A mains supply slides into a steel bay, and radio noise must not escape through the gap above it. This part joins the supply's top sheet electrically to the bay's roof, right across the width.

- The top sheet is 0.8 mm steel, 100 mm wide.
- It has ten pairs of slots, each 1 mm front to back and 4.8 mm across. The slots of a pair are 10.86 mm apart front to back, and the pairs are at 9.5 mm pitch across the width, centred.
- The bay's roof is 0.5 to 1.5 mm above the sheet.
- At each insertion the roof's square front edge passes over the part from the rear. At removal it passes back.
- Contact must be close-spaced and must survive repeated swaps without setting.
- Air up to 60 °C, indoors.
- 20,000 a year.

Many narrow springs follow an uneven roof better than one wide one. The strip has 19 arched fingers, 4.25 mm wide at 4.75 pitch, in spring-temper 301 stainless steel, stamped in a progressive die.

Every second finger ends in hooks that pass through a pair of slots and turn 1.1 mm inward. Of that, 0.6 mm catches under the sheet, so the strip snaps in without screws. The nine between them are free at the front end and rest on the sheet. A 1.2 mm spine joins all the fingers on the rear flank, the side that the roof's edge meets first, and the 24° slope leads that edge up.

The crests stand 2.4 mm high, so they touch even at a 1.5 mm gap. At 0.5 mm they are pressed down 1.9 mm. For a 0.06 mm strip resting 10.8 mm apart, that is a strain of 6 × 0.06 × 1.9 / 10.8² = 0.6%, or about 1,100 MPa, which spring-temper strip can take.

CAD program (CadQuery, mm):

```python
"""Top EMI fingers."""

from math import radians, tan
import cadquery as cq

SHEET = 0.8
FOIL, FOIL_R, CREST_R = 0.06, 0.4, 2  # thin enough to spring back when pressed flat
FINGER_PITCH, FINGER_W, FINGER_HALF, FINGER_SLOPE, FINGER_KNEE = 4.75, 4.25, 5.4, 24, 0.15
FINGER_LIP = 1.1
SPINE_W = 1.2
TOP_FINGERS = 19
flank = lambda x: (x, FINGER_KNEE + (FINGER_HALF - abs(x)) * tan(radians(FINGER_SLOPE)))
FINGER_ROOT = flank(FINGER_HALF - 0.5)


def strip(points, t, r):
    """Section of sheet that is bent at these points of its middle, to a list of inside radii."""
    points = [cq.Vector(*p) for p in points]
    half = lambda way: cq.Vector(way.y, -way.x) * (t / 2)
    start = points[0] + half((points[1] - points[0]).normalized())
    section = cq.Workplane("XZ").moveTo(start.x, start.y)
    # out along one side of the sheet, back along the other
    for side, radii in ((points, r), (points[::-1], r[::-1])):
        ways = [(b - a).normalized() for a, b in zip(side, side[1:])]
        for corner, a, b, radius in zip(side[1:], ways, ways[1:], radii):
            setback = (radius + t / 2) * tan(a.getAngle(b) / 2)
            leg = corner - a * setback + half(a)
            bend = corner + b * setback + half(b)
            section = section.lineTo(leg.x, leg.y).tangentArcPoint((bend.x, bend.y), relative=False)
        for end in (side[-1] + half(ways[-1]), side[-1] - half(ways[-1])):
            section = section.lineTo(end.x, end.y)
    return section.close()


count = TOP_FINGERS

hook = lambda s: [(s * (FINGER_HALF - FINGER_LIP), -SHEET - FOIL / 2), (s * FINGER_HALF, -SHEET - FOIL / 2), flank(s * FINGER_HALF)]
tip = FINGER_HALF + (FINGER_KNEE - FOIL / 2) / tan(radians(FINGER_SLOPE))
half = (count - 1) * FINGER_PITCH / 2 + FINGER_W / 2

hooked = strip(
    [*hook(-1), flank(0), *hook(1)[::-1]], FOIL, [FOIL_R, FOIL_R, CREST_R, FOIL_R, FOIL_R]
).extrude(FINGER_W)
plain = strip([flank(-tip), flank(0), FINGER_ROOT], FOIL, [CREST_R]).extrude(FINGER_W)

# spine that joins the fingers
fingers = (
    cq.Workplane("XZ", origin=(FINGER_ROOT[0], 0, FINGER_ROOT[1]))
    .transformed(rotate=(0, 0, -FINGER_SLOPE))
    .center(-SPINE_W / 2, 0)
    .rect(SPINE_W, FOIL)
    .extrude(half, both=True)
)
for i in range(count):
    finger = plain if i % 2 else hooked
    fingers = fingers.union(finger.translate((0, half - i * FINGER_PITCH, 0)))

result = fingers
```
